A wire loop pulls the two halves of a fruit-press basket together, and it needs a catch on the end of a steel hoop. The hoop is 28 mm wide, with an outer radius of 185 mm. The loop is 6 mm wire with a 25 mm straight bar between its corners and 31 mm clear between its sides. Taut, the bar's centre lies 8.3 mm from the hoop's end and 4.8 mm above its face, and it pulls toward that end with up to 4.1 kN. A finger lays the loop in and lifts it out once it is slack by 5 mm; it must not jump out before. The lifted latch lever comes down to a 45 degree line that crosses the hoop's end 6.3 mm above its face; about 7 mm in from that end, the lever's back lands on the catch, 10 mm above the face, and stops there. Yearly number: 3,000.

The wire must sit low, close to the hoop, because every millimetre of height bends the hoop. A solid block does this best, so I saw S355 flat bar and mill it: 22 mm long, 10 mm high and 25 mm wide, as wide as the loop's straight bar. That leaves 3 mm to each side of the loop and a 1.5 mm land on the hoop for each side weld.

The floor under the wire is 1.5 mm. The seat is 6.5 mm high with 3 mm corner radii, so the wire beds on a round. A 5 mm wall takes the pull: 4.1 kN × 3.25 mm / 104 mm³ = 128 MPa at its root.

A lip reaches 4.5 mm back over the seat, so the loop can leave only after it has slackened by that much. The 4 mm bevel on the top corner clears the lifted lever's neck, and the flat top behind it stops the lever.

CAD program (CadQuery, mm):

```python
"""Hook. Solid, and welded along both sides on the hoop, with its bevelled end (y = 11) flush with the hoop's end; it holds the loop close to the hoop."""

import cadquery as cq

LEVER_W = 25
WIRE = 6
HOOK_L, HOOK_H, HOOK_WALL = 22, 10, 5  # the hook's origin is in the middle of its sole, with x outward and y toward the seam
HOOK_FLOOR, HOOK_MOUTH, HOOK_DEPTH = 1.5, 6.5, 4.5  # the loop must back out by that depth before it can leave the hook
HOOK_BEVEL = 4  # on the corner toward the seam: room for the lifted lever's neck

seat = HOOK_L / 2 - HOOK_WALL
mouth = (
    cq.Workplane("XY")
    .box(HOOK_MOUTH, HOOK_L, LEVER_W, centered=(False, False, True))
    .edges("|Z and >Y")
    .fillet(WIRE / 2)
    .translate((HOOK_FLOOR, seat - HOOK_L, 0))
)
opening = (
    cq.Workplane("XY")
    .box(HOOK_H, HOOK_L, LEVER_W, centered=(False, False, True))
    .translate((HOOK_FLOOR, seat - HOOK_DEPTH - HOOK_L, 0))
)
hook = (
    cq.Workplane("XY")
    .box(HOOK_H, HOOK_L, LEVER_W, centered=(False, True, True))
    .edges(">X and >Y")
    .chamfer(HOOK_BEVEL)
    .cut(mouth)
    .cut(opening)
)

result = hook
```
